The nose wheel of a small aircraft throws wet salt up along its steering strut, towards the slot where the strut enters the belly. Heights are measured up the strut from the wheel's axle. The strut is 14 mm across and turns ±30°. The belly skin crosses it at about 207 mm, with a slot 17 mm wide whose front end is round about the strut and which runs aft to about 11 mm behind the strut's axis. Two M3 threads in the strut, at 187 and 194 mm, face 30° to the left of straight ahead; their screw heads are 5.5 mm across. What is needed is a shield that turns with the strut, never touches the belly and keeps most of the spray out. Apart from spray it carries no load. Two a year.

The slot leaves 1.5 mm round the strut in front, so a brim a little wider than the slot and just under the skin shields it without a rubbing seal.

The guard is a collar from 183 to 200 mm up the strut, with a 1 mm wall and a 14.2 mm bore. At its top a 2 mm thick brim reaches 14 mm from the strut's axis all round, against the slot's 8.5 mm in front and at the sides. Behind the strut the slot runs on to 11 mm, and the corners of its end lie at most 13.9 mm from the axis. A brim of 10.1 mm would leave a strip about 1 mm wide open there, and one of 12 mm would still miss the corners if they are square. Being round, the brim covers the slot alike at every steering angle. It ends about 7 mm below the belly at the strut.

Outside the collar the brim is whole: even a 2 mm hole, 10 mm from the strut's axis, would let spray through.

Two 3.2 mm holes take the screws, and the upper head still clears the brim. PA12 is light and does not rust, and I print it with the bore upright, which keeps the bore round.

CAD program (OpenSCAD, mm):

```openscad
// Spray guard. Its lip keeps what the wheel throws up out of the belly's slot.

$fn = 96;

STRUT_D = 14;
SPRAY_GUARD = [183, 200, 1, 14];  // from, to, wall, reach of its lip
GUARD_SCREWS = [30, [187, 194]];  // the screws' angle left of the front, their heights

z0 = SPRAY_GUARD[0];
z1 = SPRAY_GUARD[1];
wall = SPRAY_GUARD[2];
reach = SPRAY_GUARD[3];
r = STRUT_D / 2 + 0.1;
eps = 0.1;

module peg(d, z0, z1) {
    translate([0, 0, z0]) cylinder(d = d, h = z1 - z0);
}

module guard_seats() {
    for (z = GUARD_SCREWS[1])
        translate([0, 0, z])
            rotate([0, 0, GUARD_SCREWS[0]])
                rotate([90, 0, 0])
                    translate([0, 0, STRUT_D / 2])
                        children();
}

module guard() {
    difference() {
        union() {
            peg(2 * (r + wall), z0, z1);
            peg(2 * reach, z1 - 2, z1);  // the lip is round and whole, and covers the slot's corners
        }
        peg(2 * r, z0 - eps, z1 + eps);
        guard_seats() peg(3.2, -2, 3);
    }
}

guard();
```
